People who step up at the front of a load carrier need something to hold. A padded grip is bought; this part carries it.

Heights are from the floor of a square steel socket in which the part stands:

- the socket is 56 mm wide inside and 300 mm deep;
- a 16 mm cross pin passes through socket and part at 115 mm;
- the foam grip is made for a 55 mm round. It covers the top 246 mm of the part, and has a closed cap 14 mm thick that ends at 715 mm.

A hand may pull with 500 N in any direction at the top. The part lives outdoors and must come out by hand once the pin is drawn. 25 are made a year.

The grip's bore and the socket agree on a 55 mm round, which leaves 0.5 mm a side in the socket: loose enough to lift out, close enough not to rattle much. A plain tube does the job, so I saw it from stock S355 tube and powder coat it.

The length is 701 mm, which with the 14 mm cap brings the grip's top to 715 mm.

The worst bending is at the socket's mouth, 415 mm below the grip's top: 500 × 0.415 = 208 N m. A 2 mm wall has a section modulus of 4,260 mm³, so the stress is 49 MPa. A thicker wall would only add weight to lift.

One cross hole of 16.5 mm, 115 mm up, takes the pin. It lies well below the mouth, where the bending has fallen to less than half.

CAD program (FreeCAD, mm):

```python
"""Mast."""

import FreeCAD as App
import Part
from FreeCAD import Vector

CLEAR = {3: 3.4, 4: 4.5, 5: 5.5, 6: 6.6, 8: 9, 10: 11, 12: 13.5, 16: 16.5}
RECEIVER = 60
RECEIVER_Z = 660
MAST_D = 55
MAST_WALL = 2
MAST_TOP = 1405
MAST_PIN_Z = 805
SLEEVE_CAP = 14
RECEIVER_TOP = RECEIVER_Z + RECEIVER / 2


def make_mast():
    height = MAST_TOP - SLEEVE_CAP - RECEIVER_TOP
    mast = Part.makeCylinder(MAST_D / 2, height)
    bore = Part.makeCylinder(MAST_D / 2 - MAST_WALL, height + 2, Vector(0, 0, -1))
    pin = Part.makeCylinder(
        CLEAR[16] / 2,
        2 * MAST_D,
        Vector(0, -MAST_D, MAST_PIN_Z - RECEIVER_TOP),
        Vector(0, 1, 0),
    )
    return mast.cut(bore).cut(pin)


result = make_mast()
Part.show(result)
```
